This is the front strip of the deck on a welded balloon gondola. It carries two small cases. The datum is the frame's middle, x to the right and y to the rear, in mm.

- It lies on a front rail (y -915 to -865), two side rails (x 865 to 915 on either side) and a bearer (y -640 to -600).
- The rear deck sheet meets it at y -620, on the bearer, and needs the other half of it.
- Corner posts fill the space beyond x 815 and y -815 on both sides.
- Case of 0.9 kg, 185 wide: M5 screws from below at x 560, y -782 and -718.
- Case of 0.6 kg: M5 screws from below at x -650, y -777 and -743.
- No edge may flap; shocks reach 10 g.
- It stays inside the frame's outer faces, at 915.
- Outdoors; 4 a year.

The free span between front rail and bearer is only 225 mm, so flat sheet will do. The heavier case presses with 0.9 x 98.1 = 88 N at 10 g. Taken at mid-span on a strip as wide as the case, that bends 2 mm sheet to about 40 MPa, well inside what 5052-H32 bears.

The plate is 1,820 x 290 mm, 5 mm inside the frame's faces. Its two front corners are cut back by 100 mm, which leaves 5 mm to each post.

Fourteen 5 mm holes take blind rivets: six along the front rail, six along the bearer and one on each side rail, so all four sides are held. The bearer's row lies 10 mm from the seam, in the middle of this sheet's half. Four 5.5 mm holes take the cases' screws. Everything is laser-cut in one pass, then painted.

The part in CadQuery (millimetres):

```python
"""Front deck plate."""

import cadquery as cq

CLEAR = {5: 5.5}
DECK_RIVET_HOLE = 5  # before painting
FRAME = 1830  # over the posts, both ways
HALF = FRAME / 2
RAIL = (125, 50, 3)  # channel: web, flange, wall
BEARER_Y = -620
DECK, DECK_NOTCH = (1820, 1820, 2), 100  # cut back round the posts
RIVET_ROW, RIVET_COLUMN, SEAM_RIVETS = (-750, -450, -150, 150, 450, 750), -780, 10  # along x, along y, off the seam
UNIT_SCREW_IN = 18
UNITS = {
    "Patch box": (185, 100, 86),
    "Beacon": (150, 70, 70),
}
DECK_UNITS = [("Patch box", 560, -750), ("Beacon", -650, -760)]


def pair(along, at=(0, 0)):
    return [(at[0], at[1] + j * along / 2) for j in (-1, 1)]


def unit_screws(name, at=(0, 0)):
    return pair(UNITS[name][1] - 2 * UNIT_SCREW_IN, at)


RAIL_AT = HALF - RAIL[1] / 2
DECK_RIVETS = [(x, y) for y in (-RAIL_AT, BEARER_Y - SEAM_RIVETS) for x in RIVET_ROW]
DECK_RIVETS += [(x, RIVET_COLUMN) for x in (-RAIL_AT, RAIL_AT)]


def make_front_deck_plate():
    """The deck's front sheet, from the seam on the bearer to the rail."""
    wide, long, t = DECK
    screws = [spot for name, x, y in DECK_UNITS for spot in unit_screws(name, (x, y))]
    notches = (
        cq.Workplane("XY")
        .pushPoints([(-wide / 2, -long / 2), (wide / 2, -long / 2)])
        .rect(2 * DECK_NOTCH, 2 * DECK_NOTCH)
        .extrude(t)
        .edges("|Z")
        .fillet(5)
    )
    return (
        cq.Workplane("XY")
        .moveTo(0, (BEARER_Y - long / 2) / 2)
        .rect(wide, long / 2 + BEARER_Y)
        .extrude(t)
        .cut(notches)
        .pushPoints(DECK_RIVETS)
        .circle(DECK_RIVET_HOLE / 2)
        .cutBlind(t)
        .pushPoints(screws)
        .circle(CLEAR[5] / 2)
        .cutBlind(t)
    )


result = make_front_deck_plate()
```
